This housing joins a servo's cover and lid and carries its motor and gear axes. 200,000 a year, indoors. Datum: lower seam's centre, z up, mm.
- Cover: z 0, 40.8 x 20; its lips rise 0.8 at y ±8.7.
- Lid: z 20.9, 40.4 x 19.6, inside 38.4 x 17.6.
- 2 mm screws pass at x ±18, y ±7.6.
- Motor: 17 diameter, x 10.075, front face z 15, boss 5 x 1.4, pinion to z 18.5; 3.9 mN m.
- Steel pins, 1.5: x 1.2 from z 14.8; x 10.8 from z 19.5.
- First wheel, radius 7.9: x 1.2, underside z 17; meshes with the motor pinion.
- Second gear, radius 8.0, hollow, 7.7 inside: x 10.8, mouth z 18.5, rests at z 22.
- Output gear: 5.0 socket, x -10.2, z 19.6 to 23.4; wheel radius 8.4 from z 20.1; 85 N sideways.
- Board: top face z -2.5.
- Trimmer: back at x -9.3, adjusted from -x at z 10.

One moulding must hold every axis, so a 1.1 mm deck crosses the case and carries them all. I injection mould it in nylon with 30% glass, for stiffness round the pressed pins, with 1.2 mm lower walls and 0.6° of draft.

The output gear turns on a hollow boss of 4.88 mm, on a 5.8 mm foot. At the foot, 85 N x 4.9 mm / 18 mm³ gives 23 MPa, before counting the cross rib that braces it.

The second pin stands over the motor, so a tower bridges the pinion. Its flat side lets the first wheel drop past and mesh.

Five tapered ribs grip the motor 0.1 mm tight and take its torque. The pocket wall and two trimmer ribs run down to the board. Tongues rise 2.6 mm past the upper seam and guide the lid with 0.1 mm of play. The 4.8 mm trimmer port needs a side core; everything else draws along z.

CAD program (build123d, mm):

```python
"""Middle case. Motor housing with the gear deck; the origin is the middle of the lower seam."""

from collections import namedtuple
from math import radians, tan
from build123d import *

LENGTH, WIDTH, CORNER_R = 40.8, 20, 1.2
COVER_H = 6
MIDDLE_H = 20.9
DRAFT = 0.6
SLOPE = tan(radians(DRAFT))
WALL = 1.2
TOP_WALL = 1
LIP_T = 0.85
LIP_PLAY = 0.1
TONGUE_H, SIDE_TONGUES, END_TONGUE = 2.6, [(-5.6, -1.5), (3.9, 7.9)], (3.8, 5)  # between the wheels; they find the lid before the pins do
EDGE_R, ROOT_R, SEAM = 0.6, 0.3, 0.1
LEAD_IN = 0.3
SCREW_X, SCREW_Y = 18, 7.6
HEAD_PROUD = 0.4
CLEAR_D = 2.2
POST_R = 2.15
PORT_D, PORT_H, PORT_CHAMFER = 4.8, 10, 0.2
Mesh = namedtuple("Mesh", "module pinion wheel face shift addendum thinning")
MESH_1 = Mesh(0.25, 9, 62, 1, 0.4, 1, (0, 0.05))
MESH_2 = Mesh(0.3, 12, 52, 1.7, 0.4, 0.95, (0.03, 0.02))
MESH_3 = Mesh(0.4, 10, 38, 3.6, 0.35, 0.9, (0.05, 0))
MESH_4 = Mesh(0.6, 11, 27, 4.9, 0.35, 0.9, (0.06, 0))


def centres(mesh):
    return mesh.module * (mesh.pinion + mesh.wheel) / 2


def wheel_tip_r(mesh):
    return mesh.module * (mesh.wheel / 2 + mesh.addendum - mesh.shift)


OUTPUT_X = -10.2
MIDDLE_X = OUTPUT_X + centres(MESH_4)
OUTER_X = MIDDLE_X + centres(MESH_3)
MOTOR_X = MIDDLE_X + centres(MESH_1)
FACE_GAP = 0.5
PIN_D = 1.5
PIN_PRESS = 0.015
PIN_BOSS_D = 4
GEAR_1_H = MESH_1.face + MESH_2.face + 2 * FACE_GAP
HUB_UNDER = 0.5
OVERHANG = 0.6  # the output wheel reaches this far below its pinion
SOCKET_D = 5
SOCKET_H = 3.8
RUN = 0.12  # on diameter, the least at which two mouldings never bind
JOURNAL_D = SOCKET_D - RUN
DECK_H, DECK_T, THRUST_H = 16.6, 1.1, 0.4
TOWER_D, TOWER_ROOM_H, TOWER_ROOF, TOWER_H, TOWER_GAP = 7, 18.8, 1, 22, 0.15
PEDESTAL_D, PEDESTAL_H, BOSS_CORE_D = 5.8, 19.2, 2.6
RIB_T = 0.9
RIB_H = 2.5
RIB_X = -8.5
RIB_Y = 3.5
POCKET_WALL, POCKET_END, POCKET_PLAY = 0.9, 6, 0.2
CRUSH_ANGLES, CRUSH_R, CRUSH_L, CRUSH_TAPER, MOTOR_PRESS = (0, 90, 150, 210, 270), 0.6, 7, 1.5, 0.1  # ribs that grip the motor's can
LONG_PIN_H, SHORT_PIN_H = 14.8, 19.5
MOTOR_D = 17
MOTOR_L = 17
MOTOR_BOSS_D = 5
BOARD_W = 15.4
BOARD_DROP, STAND_OFF = 2.5, 0.5  # the board lies below the lower seam, with air between it and the motor
BASE_Z = HEAD_PROUD
LOWER_Z = BASE_Z + COVER_H
BOARD_Z = LOWER_Z - BOARD_DROP
MOTOR_Z = BOARD_Z + STAND_OFF
GEAR_1_Z = LOWER_Z + DECK_H + THRUST_H
GEAR_3_Z = GEAR_1_Z + GEAR_1_H
OUTPUT_Z = GEAR_3_Z - OVERHANG - HUB_UNDER
MOTOR_SEAT_H = MOTOR_Z + MOTOR_L - LOWER_Z
JOURNAL_H = OUTPUT_Z + SOCKET_H - LOWER_Z
SCREWS = [(sx * SCREW_X, sy * SCREW_Y) for sx in (-1, 1) for sy in (-1, 1)]
ON_BASE = (Align.CENTER, Align.CENTER, Align.MIN)
UNDER = (Align.CENTER, Align.CENTER, Align.MAX)


def level(z):
    return Plane.XY.offset(z)


def case_section(inset, z=0):
    """The case's outline, drawn in by inset."""
    with BuildSketch(level(z)) as section:
        RectangleRounded(LENGTH - 2 * inset, WIDTH - 2 * inset, max(CORNER_R - inset, EDGE_R))
    return section.sketch


def room_section(inset, z=0, post_r=POST_R):
    """The inside of the case, less its four corner posts."""
    with BuildSketch(level(z)) as section:
        Rectangle(LENGTH - 2 * inset, WIDTH - 2 * inset)
        with GridLocations(2 * (SCREW_X + post_r), 2 * (SCREW_Y + post_r), 2, 2):
            RectangleRounded(4 * post_r, 4 * post_r, post_r, mode=Mode.SUBTRACT)
        fillet(section.vertices().filter_by(lambda v: abs(v.X) > LENGTH / 2 - inset - 0.01 or abs(v.Y) > WIDTH / 2 - inset - 0.01), EDGE_R)
    return section.sketch


def drafted(section, amount, end_r=0):
    """A prism that draws in by the mould's draft as it leaves its section, upward or downward; end_r rounds its far end."""
    root = Plane(section.center(), z_dir=(0, 0, amount))
    with BuildPart() as prism:
        extrude(section, abs(amount), dir=root.z_dir)
        draft(prism.faces().filter_by(Plane.XY, reverse=True), root, DRAFT)
        if end_r:
            fillet(edges_at(prism, root.origin.Z + amount), end_r)
    return prism.part


def turned(points, x=0):
    """A half section (radius, height) about an upright axis at x."""
    with BuildSketch(Plane.XZ) as section:
        with Locations((x, 0)):
            Polygon(*points, align=None)
    return section.sketch


def upright(x):
    return Axis((x, 0, 0), (0, 0, 1))


def edges_at(builder, z):
    """The outer edges of the flat faces at that height."""
    faces = builder.faces().filter_by(Plane.XY).filter_by_position(Axis.Z, z - 0.001, z + 0.001)
    return [edge for face in faces for edge in face.outer_wire().edges()]


def pin_socket(x, d, mouth, floor):
    """The half section of a pin's blind socket, with its lead-in."""
    inward = LEAD_IN if floor > mouth else -LEAD_IN
    return turned([(0, mouth), (d / 2 + LEAD_IN, mouth), (d / 2, mouth + inward), (d / 2, floor), (0, floor)], x)


def tongue_section(plane, side, face):
    """A tongue that stands on the deck, against the tray's wall, and rises past the upper seam."""
    top = MIDDLE_H + TONGUE_H
    outline = [(face - LIP_T - (top - DECK_H) * SLOPE, DECK_H), (face - LIP_T, top), (face - LEAD_IN, top), (face, top - LEAD_IN), (face, DECK_H)]
    with BuildSketch(plane) as section:
        Polygon(*[(side * across, z) for across, z in outline[::-side]], align=None)
    return section.sketch


def port_section():
    """The half section of the trimmer port and its chamfer, about an axis along x."""
    face, r = PORT_H * SLOPE - LENGTH / 2, PORT_D / 2
    with BuildSketch(level(PORT_H)) as section:
        Polygon((face - WALL, 0), (face + 2 * WALL, 0), (face + 2 * WALL, r), (face + PORT_CHAMFER, r), (face - WALL, r + PORT_CHAMFER + WALL), align=None)
    return section.sketch


drawn_in, under_deck = MIDDLE_H * SLOPE, DECK_H - DECK_T
pocket_r, seat = (MOTOR_D + POCKET_PLAY) / 2, MOTOR_SEAT_H
with BuildPart() as middle:
    extrude(case_section(0), MIDDLE_H, taper=DRAFT)
    chamfer(edges_at(middle, 0) + edges_at(middle, MIDDLE_H), SEAM)

    # Electronics bay and gear tray
    add(drafted(room_section(WALL), under_deck, ROOT_R), mode=Mode.SUBTRACT)
    lip = drawn_in + TOP_WALL + LIP_PLAY
    add(drafted(room_section(lip, MIDDLE_H), DECK_H - MIDDLE_H, ROOT_R), mode=Mode.SUBTRACT)

    # Tongues that lead the top case in and locate it; those at the ends are rooted in the corner posts
    for side in (-1, 1):
        for start, end in SIDE_TONGUES:
            extrude(tongue_section(Plane.YZ.offset(start), side, WIDTH / 2 - lip), end - start, dir=(1, 0, 0))
        for way in (-1, 1):
            section = tongue_section(Plane.XZ.offset(-way * END_TONGUE[0]), side, LENGTH / 2 - lip)
            extrude(section, END_TONGUE[1] - END_TONGUE[0], dir=(0, way, 0))
            extrude(split(section, level(MIDDLE_H), Keep.BOTTOM, mode=Mode.PRIVATE), SCREW_Y - POST_R + EDGE_R - END_TONGUE[0], dir=(0, way, 0))

    # Motor pocket, and two ribs that back the trimmer against the screwdriver; all three reach down to the board
    depth = under_deck + BOARD_DROP
    spread, end_x, reach = depth * SLOPE, MOTOR_X - POCKET_END, WIDTH / 2 - WALL + LEAD_IN
    with BuildSketch(level(under_deck), mode=Mode.PRIVATE) as ribs:
        with Locations((MOTOR_X, 0)):
            Circle(pocket_r + POCKET_WALL + 2 * spread)
        with Locations((end_x, 0)):
            Rectangle(LENGTH, 2 * WIDTH, align=(Align.MIN, Align.CENTER), mode=Mode.SUBTRACT)
            Rectangle(POCKET_WALL + 2 * spread, 2 * reach, align=(Align.MAX, Align.CENTER))
        with Locations((MOTOR_X, 0)):
            Circle(pocket_r, mode=Mode.SUBTRACT)
        with Locations((RIB_X, (reach + RIB_Y) / 2), (RIB_X, -(reach + RIB_Y) / 2)):
            Rectangle(RIB_T + 2 * spread, reach - RIB_Y + 2 * spread)
    add([drafted(rib, -depth) for rib in ribs.sketch.faces()])
    with GridLocations(0, BOARD_W + WIDTH, 1, 2):
        Box(LENGTH, WIDTH, BOARD_DROP, align=UNDER, mode=Mode.SUBTRACT)

    # Boss of the middle pin, which runs down beside the motor's can
    foot = LONG_PIN_H - TOWER_ROOF
    with Locations((MIDDLE_X, 0, foot)):
        Cylinder(PIN_BOSS_D / 2, DECK_H + THRUST_H - foot, align=ON_BASE)
    with Locations((MOTOR_X, 0, foot)):
        Cylinder(pocket_r, seat - foot, align=ON_BASE, mode=Mode.SUBTRACT)

    # Motor seat, and the tapered ribs that the can is pressed between
    with Locations((MOTOR_X, 0, seat)):
        Cylinder(TOWER_D / 2 + LEAD_IN, under_deck - seat, align=ON_BASE)
    for angle in CRUSH_ANGLES:
        with Locations(Vector(MOTOR_X, 0, under_deck - CRUSH_L) + Vector((MOTOR_D - MOTOR_PRESS) / 2 + CRUSH_R, 0).rotate(Axis.Z, angle)):
            Cylinder(CRUSH_R, CRUSH_L, align=ON_BASE)
            Cone(CRUSH_R - LEAD_IN, CRUSH_R, CRUSH_TAPER, align=UNDER)

    # Tower that bridges the pinion and carries the outer pin; its flat lets the first wheel drop past
    for d, foot, top in ((TOWER_D, DECK_H, TOWER_ROOM_H + TOWER_ROOF), (PIN_BOSS_D, TOWER_ROOM_H + TOWER_ROOF, TOWER_H)):
        with BuildSketch(level(foot)):
            with Locations((OUTER_X, 0)):
                Circle(d / 2)
            with Locations((MIDDLE_X + wheel_tip_r(MESH_1) + TOWER_GAP + (foot - DECK_H) * SLOPE, 0)):
                Rectangle(d, d, align=(Align.MAX, Align.CENTER), mode=Mode.SUBTRACT)
        extrude(amount=top - foot, taper=DRAFT)
    r = MOTOR_BOSS_D / 2
    revolve(turned([(0, seat), (r + LEAD_IN, seat), (r, seat + LEAD_IN), (r, DECK_H), (r - (TOWER_ROOM_H - DECK_H) * SLOPE, TOWER_ROOM_H), (0, TOWER_ROOM_H)], MOTOR_X), upright(MOTOR_X), mode=Mode.SUBTRACT)

    # Sockets that the pins are pressed into
    for x, floor, mouth in ((MIDDLE_X, LONG_PIN_H, DECK_H + THRUST_H), (OUTER_X, SHORT_PIN_H, TOWER_H)):
        revolve(pin_socket(x, PIN_D - PIN_PRESS, mouth, floor), upright(x), mode=Mode.SUBTRACT)

    # Hollow boss that the output gear turns on, braced to the side walls
    r, big = JOURNAL_D / 2, PEDESTAL_D / 2
    revolve(turned([(0, DECK_H), (big, DECK_H), (big - (PEDESTAL_H - DECK_H) * SLOPE, PEDESTAL_H), (r, PEDESTAL_H), (r, JOURNAL_H - LEAD_IN), (r - LEAD_IN, JOURNAL_H), (0, JOURNAL_H)], OUTPUT_X), upright(OUTPUT_X))
    with Locations((OUTPUT_X, 0, DECK_H)):
        Box(RIB_T, WIDTH - 2 * lip, RIB_H, align=ON_BASE)
    with Locations((OUTPUT_X, 0, under_deck)):
        Cone(BOSS_CORE_D / 2 + (JOURNAL_H - under_deck) * SLOPE, BOSS_CORE_D / 2, JOURNAL_H - under_deck, align=ON_BASE, mode=Mode.SUBTRACT)

    # Screw holes, cored from both ends
    half = MIDDLE_H / 2
    with Locations([(x, y, MIDDLE_H / 2) for x, y in SCREWS]):
        Cone(CLEAR_D / 2, CLEAR_D / 2 + half * SLOPE, half, align=ON_BASE, mode=Mode.SUBTRACT)
        Cone(CLEAR_D / 2 + half * SLOPE, CLEAR_D / 2, half, align=UNDER, mode=Mode.SUBTRACT)

    # Trimmer port
    revolve(port_section(), Axis((0, 0, PORT_H), (1, 0, 0)), mode=Mode.SUBTRACT)

result = middle.part
```
